- Housing of a 250 mm hand-tightened lathe chuck; 6,000 a year. Heights are from the rear face, radii from the axis.
- Back plate: 206 spigot, up to 5 long; three M12 on a 226 circle.
- Jaws at 90°, 210°, 330°: 26.97 wide, tooth tips at 51, side grooves from 62 to 72, 17 between them. Each grips with 15.3 kN at heights up to 114, driven at 53.5.
- Drive ring: 202 outside, 116 bore, from 35.1 to 55.95; thrusts forward with 8 kN.
- Pinions at 270°, 30°, 150°, axes at 26: journal 33.95 (radius 104–124), pilot 11.95 (45.5–59).
- Pinion retainers: M8 from the rear, 114 out along each pinion and 17 beside it, 6.5 pin reaching 45.3.
- Rear cover: 202.6 across, seat at 17.5, three M6 at radius 49, at jaw angles.
- Bar of 70 passes through. 2,000 r/min, chips, coolant, daily oil through a 10 × 12 press-in oiler.

The jaws' tipping moment, 15.3 kN × 60 mm = 920 N m, settles the material. Ribs 4.5 mm proud carry it, and a brittle one could let a jaw go, so the body is ductile iron. Sand casting forms the cavity and hub, which would otherwise be cut from a solid disc.

- **Slots:** 27 wide, open at both ends for cutter and wheel. The ribs are 9.97 high, which leaves the jaws 0.03 of play. Undercuts 0.3 deep at the rib roots give the wheel room.
- **Hub:** 115.97 where the ring turns, then relieved to 115 so that the ring slides on easily. The bore is 80.
- **Ceiling at 56:** two thrust lands with a 2 mm grease trough between them.
- **Pinion bores:** 34 in the wall and 12 in the hub, both bored from outside in one line. The hub bore stops 3.5 mm short of the through bore, which keeps chips out.
- **Oil way:** a 5 mm hole that breaks out of the hub as an open groove and ends at one pilot.

CAD program (build123d, mm):

```python
"""Body."""

from math import atan2, cos, degrees, hypot, radians, sin, tan
from build123d import *

BODY_D, BODY_H, BORE_D, EDGE = 250, 80, 80, 1.5
JAW_ANGLES = (90, 210, 330)
PINION_ANGLES = (270, 30, 150)
RECESS_D, RECESS_H, RECESS_EDGE, BOLT_CIRCLE = 206, 5, 0.5, 226  # plain chuck 250: recess 206 H7, 3 x M12 on 226
CAVITY_D, CEILING_Z = 203, 56
RELIEF_IN, RELIEF_OUT, RELIEF_H = 68, 91, 2  # cast grease trough between the drive ring's two thrust lands
HUB_D, HUB_LEAD_D, HUB_END_Z, HUB_SEAT_Z = 116, 115, 17.5, 37
SLOT_W, SLOT_Z, THROAT_W, RIB_Z, RIB_H = 27, 50, 18, 62, 10
UNDERCUT, UNDERCUT_H = 0.3, 2.6  # at the roots of the ribs, for the wheel and the edges of the jaws
FINE_PLAY = 0.03
MARK_D, MARK_H, MARK_STEP = 3, 0.5, 4.5  # one, two or three dots pair each jaw with its slot
SLOT_MARK_R = 115
OILER_R = 56
OILER_ANGLE = 150
OILER_D = 10
OILER_H = 12
OIL_WAY_D = 5
OIL_WAY_H = 51
MOUNT_TAP = (12, 22, 10.2, 28)
COVER_TAP = (6, 18, 5, 22)
RETAINER_TAP = (8, 18, 6.8, 45)
TAP_EDGE = 0.5  # countersink
TOE, HEEL = 72, 99  # the ends of the pinion's teeth, from the chuck's axis
PINION_Z = 26
PINION_D = 34
PILOT_D = 12
PILOT_FLOOR = 43.5
GROOVE_AT = 114
RETAINER_OFFSET = PINION_D / 2
COVER_SCREW_R = 49
UP = (Align.CENTER, Align.CENTER, Align.MIN)
DOWN = (Align.CENTER, Align.CENTER, Align.MAX)


def polar(radius, angle):
    return radius * cos(radians(angle)), radius * sin(radians(angle))


def radial(angle):
    """The frame of a pinion: z outward along its axis, x toward the drive ring."""
    return Location(Plane((0, 0, PINION_Z), x_dir=(0, 0, 1), z_dir=(*polar(1, angle), 0)))


MOUNT_HOLES = [polar(BOLT_CIRCLE / 2, a) for a in JAW_ANGLES]
COVER_HOLES = [polar(COVER_SCREW_R, a) for a in JAW_ANGLES]
RETAINER_HOLES = [polar(hypot(GROOVE_AT, RETAINER_OFFSET), a + degrees(atan2(RETAINER_OFFSET, GROOVE_AT))) for a in PINION_ANGLES]
OILER_AT = polar(OILER_R, OILER_ANGLE)
MARKS = {n: [(i - (n - 1) / 2) * MARK_STEP for i in range(n)] for n in (1, 2, 3)}
SLOT_MARKS = [polar(SLOT_MARK_R + offset, a) for n, a in enumerate(JAW_ANGLES, 1) for offset in MARKS[n]]


def turned(section):
    """A solid of revolution about z, from (radius, height) corners."""
    with BuildPart() as solid:
        with BuildSketch(Plane.XZ):
            Polygon(*section, align=None)
        revolve(axis=Axis.Z)
    return solid.part


def drilled(d, depth):
    """The room of a blind hole along +z, with its 140 degree point."""
    return turned([(0, 0), (d / 2, 0), (d / 2, depth), (0, depth + d / 2 / tan(radians(70)))])


rim, bore, hub = BODY_D / 2, BORE_D / 2, (HUB_D - FINE_PLAY) / 2
with BuildPart() as body:
    add(turned([
        (bore + EDGE, BODY_H), (rim - EDGE, BODY_H), (rim, BODY_H - EDGE), (rim, EDGE), (rim - EDGE, 0),
        (RECESS_D / 2 + RECESS_EDGE, 0), (RECESS_D / 2, RECESS_EDGE), (RECESS_D / 2, RECESS_H),
        (CAVITY_D / 2, RECESS_H), (CAVITY_D / 2, CEILING_Z), (RELIEF_OUT, CEILING_Z), (RELIEF_OUT - RELIEF_H, CEILING_Z + RELIEF_H),
        (RELIEF_IN + RELIEF_H, CEILING_Z + RELIEF_H), (RELIEF_IN, CEILING_Z), (hub, CEILING_Z), (hub, HUB_SEAT_Z),
        (HUB_LEAD_D / 2, HUB_SEAT_Z - 1), (HUB_LEAD_D / 2, HUB_END_Z), (bore, HUB_END_Z), (bore, BODY_H - EDGE)]))
    # Jaw slots, with a guide rib on each wall
    for angle in JAW_ANGLES:
        with BuildSketch(Plane.YZ.rotated((0, 0, angle))):
            with Locations((0, (SLOT_Z + BODY_H) / 2)):
                Rectangle(SLOT_W, BODY_H - SLOT_Z)
            with Locations((0, RIB_Z + RIB_H / 2)):
                with GridLocations(SLOT_W, 0, 2, 1):
                    Rectangle(SLOT_W - THROAT_W, RIB_H - FINE_PLAY, mode=Mode.SUBTRACT)
                with GridLocations(0, RIB_H - FINE_PLAY + UNDERCUT_H, 1, 2):
                    Rectangle(SLOT_W + 2 * UNDERCUT, UNDERCUT_H)
        extrude(amount=rim, mode=Mode.SUBTRACT)
    with Locations(*[Location((x, y, SLOT_Z), (180, 0, 0)) for x, y in SLOT_MARKS]):
        add(drilled(MARK_D, MARK_H), mode=Mode.SUBTRACT)
    # Pinion bearings in wall and hub
    with Locations(*[radial(a) for a in PINION_ANGLES]):
        with Locations((0, 0, HEEL)):
            Cylinder(PINION_D / 2, rim - HEEL, align=UP, mode=Mode.SUBTRACT)
        with Locations((0, 0, PILOT_FLOOR)):
            Cylinder(PILOT_D / 2, TOE - PILOT_FLOOR, align=UP, mode=Mode.SUBTRACT)
    # Tapped holes from the rear
    for places, z, (thread, depth, drill, deep) in ((MOUNT_HOLES, 0, MOUNT_TAP), (COVER_HOLES, HUB_END_Z, COVER_TAP), (RETAINER_HOLES, 0, RETAINER_TAP)):
        with Locations(*[(x, y, z) for x, y in places]):
            Cylinder(thread / 2, depth, align=UP, mode=Mode.SUBTRACT)
            Cone(thread / 2 + TAP_EDGE, 0, thread / 2 + TAP_EDGE, align=UP, mode=Mode.SUBTRACT)
            add(drilled(drill, deep), mode=Mode.SUBTRACT)
    # The oiler bottoms in its seat; its oil way runs as an open groove down the hub, past the drive ring's bore, to one pinion's pilot
    with Locations((*OILER_AT, BODY_H)):
        Cylinder(OILER_D / 2, OILER_H, align=DOWN, mode=Mode.SUBTRACT)
        Cylinder(OIL_WAY_D / 2, OIL_WAY_H, align=DOWN, mode=Mode.SUBTRACT)

result = body.part
```
